- 120 a year, one for each end of a carbon arm tube on a drone.
- It guards three 2.3 mm motor leads from the tube's cut edge, and sets the tube's position and angle when the arm is assembled.
- Datum: the tube's end face and axis. The tube is 22 mm outside and 20 mm inside, and may not be drilled.
- A cable plug of 13.5 × 5.5 mm must pass through.
- A fixed 2 mm dowel stands square to the axis, its centre 2 mm beyond the end face. Its tip reaches to 9 mm from the axis at one end of the arm and 7 mm at the other.
- The tube slides through 22 mm clamps with the bush in place.
- At one end the surrounding 22 mm bore starts to close 2 mm beyond the end face, with a 6 mm radius.
- Only assembly forces act on it; the clamps carry the rest.

A soft edge for the leads and a positive stop can be one ring. I turn it from ABS bar, which glues well and is kind to insulation.

The 19.8 mm shank goes 5 mm into the tube and leaves 0.1 mm all round for adhesive. The bore is 17 mm; the plug measures 14.6 mm across its corners. Both ends of the bore have 0.5 mm chamfers, so that neither rim cuts into a lead.

The flange is 4 mm thick and 21.6 mm in diameter, so it follows the tube through the clamps. A 0.8 mm chamfer on its outer corner clears the rounded end of the bore.

One notch, 2.1 mm wide and 3 mm deep, is milled into the flange. Its floor lies 1 mm beyond the tube, where the dowel's flank stops it, and its sides set the angle with 0.1 mm of play. The notch also opens into the bore, and plain edges there would be sharp, where a lead can rub on them. They get a chamfer of at least 0.5 mm, cut with a deburring blade. It ends 9 mm from the axis, at the rim of the bore's end chamfer; 0.3 mm would stop short of that rim. The dowel that reaches in least also ends at 9 mm, so at both ends of the arm the dowel still meets the notch's full sides.

CAD program (build123d, mm):

```python
"""Tube bush."""

from build123d import *

TUBE_D = 22
TUBE_BORE = 20
BUSH_FLANGE_D, BUSH_FLANGE, BUSH_NOSE, BUSH_L, BUSH_LEAD = 21.6, 4, 0.8, 5, 0.5  # guards the leads at each tube end
BUSH_SHANK, BUSH_BORE = 0.2, 3  # how much smaller than the tube's bore each is
BUSH_NOTCH = (2.1, 3)


def turned(profile):
    """A body of revolution about z, from its (radius, height) corners."""
    with BuildPart() as body:
        with BuildSketch(Plane.XZ):
            Polygon(*profile, align=None)
        revolve(axis=Axis.Z)
    return body.part


tube_bore = TUBE_BORE

bore, shank, flange, c = (tube_bore - BUSH_BORE) / 2, (tube_bore - BUSH_SHANK) / 2, BUSH_FLANGE_D / 2, BUSH_LEAD
with BuildPart() as bush:
    add(turned([(bore, c - BUSH_FLANGE), (bore + c, -BUSH_FLANGE), (flange - BUSH_NOSE, -BUSH_FLANGE), (flange, BUSH_NOSE - BUSH_FLANGE), (flange, 0),
                (shank, 0), (shank, BUSH_L - c), (shank - c, BUSH_L), (bore + c, BUSH_L), (bore, BUSH_L - c)]))
    with Locations((0, 0, -BUSH_FLANGE)):
        Box(TUBE_D, *BUSH_NOTCH, align=(Align.MIN, Align.CENTER, Align.MIN), mode=Mode.SUBTRACT)
    for grow in (2 * c, -c):  # chamfers the notch's edges in the bore, out to the rim of the bore's end chamfer
        with BuildSketch(Plane.YZ.offset(bore + c - grow)):
            with Locations((0, -BUSH_FLANGE)):
                Rectangle(BUSH_NOTCH[0] + 2 * grow, 2 * (BUSH_NOTCH[1] + grow))
    loft(ruled=True, mode=Mode.SUBTRACT)

result = bush.part
```
